- Job: carries a table-top gantry and ties its four posts to the bench.
- Datum: one lower corner, x and y along the edges.
- Bench: nine M12 bolts, at 60, 430 and 800 mm in both directions.
- Post centres: (182, 117), (725, 117), (231, 767) and (681, 767). Each foot is 100 mm in x by 102 mm in y, with M6 screws from above at ±35, ±43 from its centre. Two screws, on one diagonal, are used in each foot.
- Two 5 mm dowels locate the first two feet, at (147, 117) and (760, 117).
- Load: about 40 kg from above, with motors and payload; 1,440 N along x, 156 mm above the plate, shared by four feet.
- Room: 950 x 950 mm. Mass: at most 18 kg.
- Dry indoor use. 100 a year.

The mass limit settles material and thickness together. At 860 x 860 mm, 8 mm of aluminium weighs 16 kg and 10 mm would weigh 20. The bench supports the plate, so it need not be stiff by itself.

Each foot passes on 360 N at 156 mm, or 56 Nm. Tipping over the foot's edge, 85 mm from the far screw, this pulls about 0.66 kN on one M6. The threads run through the full 8 mm and carry that easily. All four corners of each foot are tapped, so either diagonal can be used.

The bench holes are 14 mm, which gives M12 bolts 2 mm of play. The two dowel holes are reamed through for a press fit; only the first two feet are located, and the other side follows them. The plate is milled and drilled from 6061 tooling plate, with 1 mm corner radii.

CAD program (build123d, mm):

```python
"""Base plate."""

from dataclasses import dataclass
from functools import cache
from build123d import *

PITCH = {3: 0.5, 4: 0.7, 5: 0.8, 6: 1, 8: 1.25}
TAP_DRILL = {3: 2.5, 4: 3.3, 5: 4.2, 6: 5, 8: 6.8}
LEAD_IN = 0.5
PRESS = 0.02
REAM_UP_TO, REAM_STOCK, REAM_RUN_OUT = 10, 0.2, 1
BASE, BASE_T, BASE_CORNER = 860, 8, 1
BENCH_HOLE, BENCH_GRID = 14, 370
PLATE_HOLES = (70, 86)
PLATE_DOWEL = 5
MAIN_POSTS, SECOND_POSTS = (56, 599), (105, 555)  # in x, from Y_FACE
Y_FACE, MAIN_Y, GAUGE = 126, 117, 650
WAYS = {"+X": (1, 0, 0), "-X": (-1, 0, 0), "+Y": (0, 1, 0), "-Y": (0, -1, 0), "+Z": (0, 0, 1), "-Z": (0, 0, -1)}
STANDING = (Align.CENTER, Align.CENTER, Align.MIN)
HANGING = (Align.CENTER, Align.CENTER, Align.MAX)


def pair(span):
    return (-span / 2, span / 2)


def corners(along, across):
    return [(a, b) for a in pair(along) for b in pair(across)]


@dataclass
class Holes:
    """Like holes in the face that looks along `face` at `level`; `spots` are their other two coordinates."""

    face: str
    level: float
    spots: list
    d: float
    depth: float
    through: bool = True
    fit: bool = False  # H7, with a lead-in
    tap: float = 0
    tap_depth: float = 0
    sink_d: float = 0
    sink_depth: float = 0
    cone_d: float = 0
    far_lead_in: bool = False  # the pin comes in from the other side
    travel: float = 0  # a slot is this much longer than wide
    toward: tuple = ()  # the spot that the slot points at

    @property
    def reamed(self):
        return self.fit and self.d <= REAM_UP_TO

    @property
    def drill(self):
        return round(self.d - REAM_STOCK, 1) if self.reamed else self.d

    def on_face(self, spot):
        k = "XYZ".index(self.face[1])
        return (*spot[:k], self.level, *spot[k:])

    @property
    def mouths(self):
        return [self.on_face(spot) for spot in self.spots]

    def slot(self, wider=0):
        """The slot's outline on its face."""
        middle = Vector(self.mouths[0])
        with BuildSketch(Plane(middle, Vector(self.on_face(self.toward)) - middle, WAYS[self.face])) as outline:
            SlotCenterToCenter(self.travel, self.d + 2 * wider)
        return outline.sketch


def tapped(face, level, spots, m, depth, through=False):
    drilled = depth if through else depth + 2 * PITCH[m]
    return Holes(face, level, spots, TAP_DRILL[m], drilled, through, tap=m, tap_depth=depth)


def fitted(face, level, spots, d, depth, through=False, far_lead_in=False):
    return Holes(face, level, spots, d, depth, through, fit=True, far_lead_in=far_lead_in)


def cut_holes(groups):
    """Cuts the holes in the part that is being built."""
    for holes in groups:
        if holes.travel:
            extrude(holes.slot(), amount=-holes.depth, mode=Mode.SUBTRACT)
            extrude(holes.slot(LEAD_IN), amount=-LEAD_IN, taper=45, mode=Mode.SUBTRACT)
            continue
        with Locations(*[Plane(mouth, z_dir=WAYS[holes.face]) for mouth in holes.mouths]):
            if holes.sink_d:
                CounterBoreHole(holes.d / 2, holes.sink_d / 2, holes.sink_depth, holes.depth)
            elif holes.cone_d:
                CounterSinkHole(holes.d / 2, holes.cone_d / 2, holes.depth, 90)
            else:
                Hole(holes.d / 2, holes.depth)
            if holes.fit:
                Cone(holes.d / 2, holes.d / 2 + LEAD_IN, LEAD_IN, align=HANGING, mode=Mode.SUBTRACT)
            if holes.far_lead_in:
                with Locations((0, 0, -holes.depth)):
                    Cone(holes.d / 2 + LEAD_IN, holes.d / 2, LEAD_IN, align=STANDING, mode=Mode.SUBTRACT)
            if holes.tap:
                Hole(holes.tap / 2, holes.tap_depth)
            if holes.reamed and not holes.through:
                Hole(holes.drill / 2, holes.depth + REAM_RUN_OUT)


POST_PLACES = [(Y_FACE + x, y) for y, row in ((MAIN_Y, MAIN_POSTS), (MAIN_Y + GAUGE, SECOND_POSTS)) for x in row]
PLATE_DOWELS = [(x, 0) for x in pair(PLATE_HOLES[0])]
BENCH_ROWS = [BASE / 2 + k * BENCH_GRID for k in (-1, 0, 1)]
FOOT_SPOTS = [(x + a, y + b) for x, y in POST_PLACES for a, b in corners(*PLATE_HOLES)]
BASE_PLATE_HOLES = {
    "bench": Holes("+Z", BASE_T, [(x, y) for x in BENCH_ROWS for y in BENCH_ROWS], BENCH_HOLE, BASE_T),
    "feet": tapped("+Z", BASE_T, FOOT_SPOTS, 6, BASE_T, True),
    # The main side stands on two dowels, in one foot's hole and the other's slot; the second follows it
    "dowels": fitted("+Z", BASE_T, [(x + a, y) for (x, y), (a, _) in zip(POST_PLACES, PLATE_DOWELS)],
                     PLATE_DOWEL - PRESS, BASE_T, True),
}


@cache
def make_base_plate():
    with BuildPart() as plate:
        Box(BASE, BASE, BASE_T, align=Align.MIN)
        fillet(plate.edges().filter_by(Axis.Z), BASE_CORNER)
        cut_holes(BASE_PLATE_HOLES.values())
    return plate.part


result = make_base_plate()
```
